The back and head of a ladybug toy, 500,000 a year, must close its chassis, keep the parts inside from lifting, and let the toy roll off its back. In mm from the middle of the joint, x forward and z up, the chassis has a top edge 1.1 wide and 40.8 x 11.1 overall, with pins 1.2 in diameter and 1.3 high at (-19.6, 0) and (15.4, ±4.5); below lie a 6 mm motor (axis z -1.1, x 2.75 to 14.75) whose weight sweeps a radius of 2.9 at x 16.4 to 18.8, a switch (top z -1.1, x -2.05 to 1.65, y ±4.25, terminals within y ±2.8), a cell 5.4 thick that peaks at x -10.15, z 5, and two contacts at y ±4, x -13.65 to -6.65, topping out at z 3.2. A soft skin, 0.7 thick and in a second colour, will be moulded over the back, and the spotted pattern must not rub off.

The pattern decides the outside. Spots, stripe and head stand 0.7 mm above the rest, so they come through the skin flush and key it in place. All of them rise along the draw, so a two-plate mould without slides makes the part. I use clear ABS, which can be solvent-cemented to an ABS chassis. The wall is 1.0 mm under the skin and 1.7 mm where the pattern stands through. Both ends and the back are domed, to leave no flat to rest on.

Inside, ribs stop just short of what they hold down: 0.1 mm over motor and contacts, 0.15 mm over the switch's front corners, outside its terminals, and 0.3 mm over the cell. Three sockets, 1.4 mm wide and 1.5 mm deep, take the pins. Beside the cell the shell's edge would cover less than half of the chassis wall, so I widen it inwards to give the cement a land of 0.85 mm.

CAD program (CadQuery, mm):

```python
"""Shell. Here z counts from the floor under the toy; the joint with the chassis is at z = RIM_Z."""

import math
import cadquery as cq

LENGTH, WIDTH, HEIGHT = 45, 15, 15
BELLY = 4  # above the floor
TOP = BELLY + HEIGHT
WALL, RIB = 1.1, 1  # the chassis' wall, and the ribs inside this part
DRAFT, RIB_DRAFT = 1, 0.6
PLAY = 0.1
RIM_Z = 9.7
RIM_PROUD = 0.6
SKIN, SHELL_WALL = 0.7, 1
TAIL = (-12, 6.7, 8.7)  # x, half width, height above RIM_Z
BACK = [(-11, 6.75, 8.9), (-5.5, WIDTH / 2 - RIM_PROUD, TOP - RIM_Z), (0, 6.9, 8.9), (4.5, 6.8, 8.2),
        (8.5, 6.65, 7.2), (11, 6.5, 6.5), (13, 6.45, 7.1)]
HEAD = (15.4, 6.5, 7.6)
DOME_ANGLES = (20, 36, 50, 63, 75)
COLLAR_X, COLLAR_R = 11.2, 8  # the jacket's edge behind the head
SPOTS = [(-11.1, 4, 3.8, 1.6), (-0.8, 4.7, 1.4, 0.9), (7.2, 4.1, 2.1, 1.3)]  # x, y and half axes, seen from above
CROWN_X, CROWN_D = -0.9, 4.8  # the spot on the spine
STRIPE_FROM, STRIPE_W = -19.5, 1.3
CELL_X = -10.15
CELL_D = 11.6
POCKET_D, HEADROOM = 11.9, 0.3
SEAM = 5.4
DOOR_Z = 2
TAIL_PIN_X = -19.6
PIN_Y = 4.5
PIN_D = 1.2
SOCKET_D, SOCKET_H = 3.2, 1.5
LAND_Y = 4.7  # beside the cell, the shell's edge widens inward to here for the cement
FLOOR = BELLY + WALL
CELL_Z = DOOR_Z + WALL + CELL_D / 2
CELL_WALL_X = CELL_X + POCKET_D / 2 + WALL / 2
STEP_X = CELL_WALL_X + WALL / 2 + PLAY  # the belly begins here
SCREW_X = -17.5
CONTACT_Y, CONTACT_Z = 4.1, SEAM + 0.2  # back face and lower edge
CONTACT_W = 7
CONTACT_H = 7.3
SWITCH_X = -0.2
SWITCH_W = 3.7
SWITCH_H = 3.5
POST_YS, POST_GAP = (3.2, 4.2), 0.15  # the shell's posts over its front corners
MOTOR_X, MOTOR_Z, MOTOR_D, MOTOR_L = 2.75, 8.6, 6, 12
KEEPERS = (4.5, 13)
MOTOR_WALL_X = MOTOR_X + MOTOR_L + PLAY + WALL / 2
PINS = [(TAIL_PIN_X, 0), (MOTOR_WALL_X, -PIN_Y), (MOTOR_WALL_X, PIN_Y)]
PARTING = cq.Workplane("XY", origin=(0, 0, RIM_Z))


def rows(inset, last):
    """Sections of back and head, inset from the outside; both ends are domes, followed to the angle last."""
    def dome(x, half, high, angles):
        reach = math.copysign(LENGTH / 2 - RIM_PROUD - inset, x) - x
        return [(x + reach * math.sin(t), (half - inset) * math.cos(t), (high - inset) * math.cos(t))
                for t in map(math.radians, angles)]
    return [*dome(*TAIL, (last, *DOME_ANGLES[::-1])), *[(x, half - inset, high - inset) for x, half, high in BACK],
            *dome(*HEAD, (0, *DOME_ANGLES, last))]


def hull(inset):
    """Back and head as one smooth body; what lies above RIM_Z is used."""
    sections = [
        cq.Wire.makeEllipse(high, half, cq.Vector(x, 0, RIM_Z), cq.Vector(1, 0, 0), cq.Vector(0, 0, -1))
        for x, half, high in rows(inset, 85)
    ]
    return cq.Workplane(obj=cq.Solid.makeLoft(sections))


def recess():
    """The room for the jacket's skin: spots, stripe and head stand through it."""
    zone = (
        PARTING.moveTo(COLLAR_X + COLLAR_R / 2 - LENGTH / 2, 0).rect(LENGTH, 2 * WIDTH).extrude(HEIGHT)
        .cut(PARTING.moveTo(COLLAR_X + COLLAR_R, 0).circle(COLLAR_R).extrude(HEIGHT))
    )
    for x, y, along, across in SPOTS:
        zone = zone.cut(PARTING.pushPoints([(x, y), (x, -y)]).ellipse(along, across).extrude(HEIGHT))
    return (
        zone
        .cut(PARTING.moveTo(CROWN_X, 0).circle(CROWN_D / 2).extrude(HEIGHT))
        .cut(PARTING.slot2D(2 * abs(STRIPE_FROM) + STRIPE_W, STRIPE_W).extrude(HEIGHT))
        .cut(hull(SKIN))
    )


def rib(xs, ys, tip, root):
    """A drafted rib that spans xs and ys at its tip."""
    length, width = abs(xs[1] - xs[0]), abs(ys[1] - ys[0])
    grow = 2 * abs(root - tip) * math.tan(math.radians(RIB_DRAFT))
    return (
        cq.Workplane("XY", origin=(sum(xs) / 2, sum(ys) / 2, tip))
        .rect(length, width)
        .workplane(offset=root - tip)
        .rect(length + grow, width + grow)
        .loft(ruled=True)
    )


def cross_rib(x, thick, tip, root):
    return rib((x - thick / 2, x + thick / 2), (-WIDTH / 2, WIDTH / 2), tip, root)


# they trap motor, cell, switch and contacts, and take the pins
fittings = cq.Workplane()
for x in KEEPERS:
    fittings = fittings.union(cross_rib(x, RIB, MOTOR_Z + MOTOR_D / 3, TOP))
fittings = (
    fittings
    .cut(cq.Workplane("YZ", origin=(MOTOR_X, 0, MOTOR_Z)).circle(MOTOR_D / 2 + PLAY).extrude(MOTOR_L))
    .union(cross_rib(CELL_X, RIB, CELL_Z + CELL_D / 2 + HEADROOM, TOP))
)
post, rail = SWITCH_X + SWITCH_W / 2, CELL_X - CONTACT_W / 2
for side in (-1, 1):
    fittings = (
        fittings
        .union(rib((post - RIB, post), [side * y for y in POST_YS], FLOOR + SWITCH_H + POST_GAP, TOP))
        .union(rib((rail, rail + RIB), (side * (CONTACT_Y - RIB), side * WIDTH), CONTACT_Z + CONTACT_H + PLAY, TOP))
        .union(rib((SCREW_X, STEP_X), (side * LAND_Y, side * WIDTH), RIM_Z, TOP))
    )
for x, y in PINS:
    fittings = fittings.union(cq.Workplane(obj=cq.Solid.makeCone(
        SOCKET_D / 2, SOCKET_D / 2 + (TOP - RIM_Z) * math.tan(math.radians(DRAFT)), TOP - RIM_Z,
        cq.Vector(x, y, RIM_Z))))
fittings = fittings.intersect(hull(SKIN + SHELL_WALL / 2))

shell = (
    hull(0)
    .intersect(PARTING.rect(2 * LENGTH, 2 * WIDTH).extrude(HEIGHT))
    .cut(recess())
    .cut(hull(SKIN + SHELL_WALL))
    .union(fittings)
    .cut(PARTING.pushPoints(PINS).circle(PIN_D / 2 + PLAY).extrude(SOCKET_H))
)

result = shell
```
